Hot gas from a chiller's compressor divides in a tee between two condenser circuits, and this pipe takes part of it to the lower circuit, at up to 38 bar and about 80 °C. With x counted rearward from the cabinet's front edge, y to the left from its centre plane and z up from the floor, all in mm, the tee's socket is 9.6 in bore and 8 deep and opens downward at (148, 227, 366), while the circuit begins in a belled copper tube of 9.6 bore and 6 depth that opens to the left at (78, 199, 275.2). The coil's return bends stand out to y 217.5 and the side cover's inner face is at y 240.8; 1,500 pipes are needed a year.

Both ends are sockets for 3/8 tube, so this is one length of 9.52 copper tube, bent cold and brazed at each end. Bending it from one piece avoids elbows, each of which would add two joints to leak at 38 bar.

The pipe leaves the coil to the left, turns rearward at y 227 and then turns up into the tee. In that plane it passes the return bends with 4.8 to spare and stays 9 inside the cover.

Both bends are square, with a radius of 16 on the centre line. The first starts 12 outside the belled mouth, so the tube enters straight. A radius over 28 would begin to curve inside the mouth.

With a wall of 0.75, the hoop stress is 3.8 × 8.02 / (2 × 0.75) = 20 MPa. Annealed copper is commonly allowed about 33 MPa at this temperature.

The part in FreeCAD (millimetres):

```python
"""Lower inlet leg."""

import math
import FreeCAD as App
import Part
from FreeCAD import Vector

DOWN = (0, 0, -1)
TUBE_D = 9.52
TUBE_WALL = 0.75
TUBE_PITCH = 25.4
ROW_PITCH = TUBE_PITCH * math.cos(math.radians(30))
COIL_X = 4
COIL_Z = 91
TUBE_END = 199
BELL_DEPTH = 6
FIN_EDGE = 8
TEE_SEAT = 9
LOOP_Z = (125, 383)
DISCHARGE_Y = 227


def piped(points, d, wall, r):
    """A tube along a line of points, with bends of radius r."""
    points = [Vector(*p) for p in points]
    edges = []
    start = points[0]
    for before, corner, after in zip(points, points[1:], points[2:]):
        u = (corner - before).normalize()
        v = (after - corner).normalize()
        half = u.getAngle(v) / 2
        setback = r * math.tan(half)
        bend_start = corner - u * setback
        bend_end = corner + v * setback
        bend_mid = corner + (v - u).normalize() * (r / math.cos(half) - r)
        edges.append(Part.LineSegment(start, bend_start).toShape())
        edges.append(Part.Arc(bend_start, bend_mid, bend_end).toShape())
        start = bend_end
    edges.append(Part.LineSegment(start, points[-1]).toShape())
    path = Part.Wire(edges)

    def swept(radius):
        section = Part.Circle(points[0], points[1] - points[0], radius).toShape()
        return path.makePipeShell([Part.Wire([section])], True, False)

    return swept(d / 2).cut(swept(d / 2 - wall))


def tube_at(row, k, y=0):
    return (COIL_X + FIN_EDGE + row * ROW_PITCH, y, COIL_Z + (k + 0.75 - row % 2 / 2) * TUBE_PITCH)


LOWER_CIRCUIT = [(3, 7), *[(row, k) for k in range(6, -1, -1) for row in (4, 3)], *[(2, k) for k in range(6)], (1, 6), (2, 6), (2, 7), (1, 7), (0, 6),
                 *[(row, k) for k in range(5, -1, -1) for row in (0, 1)]]


def in_tee(at, way):
    """Where the tube ends that leaves a tee that way."""
    return tuple(Vector(*at) + Vector(*way) * TEE_SEAT)


COIL_IN = (148, DISCHARGE_Y, LOOP_Z[1])


def coil_leg(tube, y, *points):
    return ([tube_at(*tube, TUBE_END - BELL_DEPTH), tube_at(*tube, y), *points], TUBE_D, TUBE_WALL, 16)


LOWER_INLET = coil_leg(LOWER_CIRCUIT[0], DISCHARGE_Y, (*COIL_IN[:2], tube_at(*LOWER_CIRCUIT[0])[2]), in_tee(COIL_IN, DOWN))
line = LOWER_INLET

tube = piped(*line)

result = tube
Part.show(result)
```
